- Spinning candy floss on a stick is pressed against this edge from below, which forms it into petals.
- It hangs under a chamber's ceiling on a steel bracket. Datum: the first of two M4 screws, 53 mm below the ceiling. The second is 30 mm further on, along a line that falls 20° toward the free end.
- The bracket supports it for about 45 mm beyond the first screw.
- The stick moves in an upright plane, 1.5 mm in front of the bracket's face. The edge must lie in that plane.
- Reach: at least 120 mm from the first screw.
- Load: up to 5 N from the floss, from any side.
- Touches food. Warm sugar sticks to it; it is taken down and washed.
- Needed: one a machine, 200 a year.

Sugar clings to metal and must come off in water, so the blade is acetal: slippery, food-safe in the right grade and untroubled by washing. It is a flat shape, laser cut from 3 mm sheet. That thickness also puts its middle in the stick's plane, 1.5 mm from the bracket.

It is 150 mm long and 44 mm wide, and its tip is 135 mm from the first screw. About 90 mm stands free of the bracket. A 5 N push away from the bracket is the worst, because only the screws hold against it: the tip is 105 mm from the second one, whose hole leaves 39.5 mm of the width. That gives 5 x 105 / (39.5 x 3² / 6) = 9 MPa, far below acetal's strength of about 60 MPa. It bends aside and springs back.

The lower corner at the free end has a 30 mm radius, because a sharp one there would tear the floss. The other corners have 3 mm. Two 4.5 mm holes take the screws, so it comes off with a key and a spanner for washing.

The part in CadQuery (millimetres):

```python
"""Blade.

The origin is the middle of the fixed end, 15 mm before the first screw, on the bracket's face. x runs to the free end, y points down and z away from the bracket.
"""

import cadquery as cq

CLEAR = {3: 3.4, 4: 4.5, 5: 5.5, 6: 6.6, 8: 9, 10: 11}  # ISO 273, medium
BLADE_L = 150
BLADE_W = 44
BLADE_T = 3
BLADE_BOLTS = (15, 45)


blade = (
    cq.Workplane("XY")
    .box(BLADE_L, BLADE_W, BLADE_T, centered=(False, True, False))
    .edges("|Z").edges("<X or <Y").fillet(3)
    .edges("|Z").edges(">X and >Y").fillet(30)
    .faces(">Z").workplane(origin=(0, 0, 0))
    .pushPoints([(x, 0) for x in BLADE_BOLTS])
    .hole(CLEAR[4])
)

result = blade
```
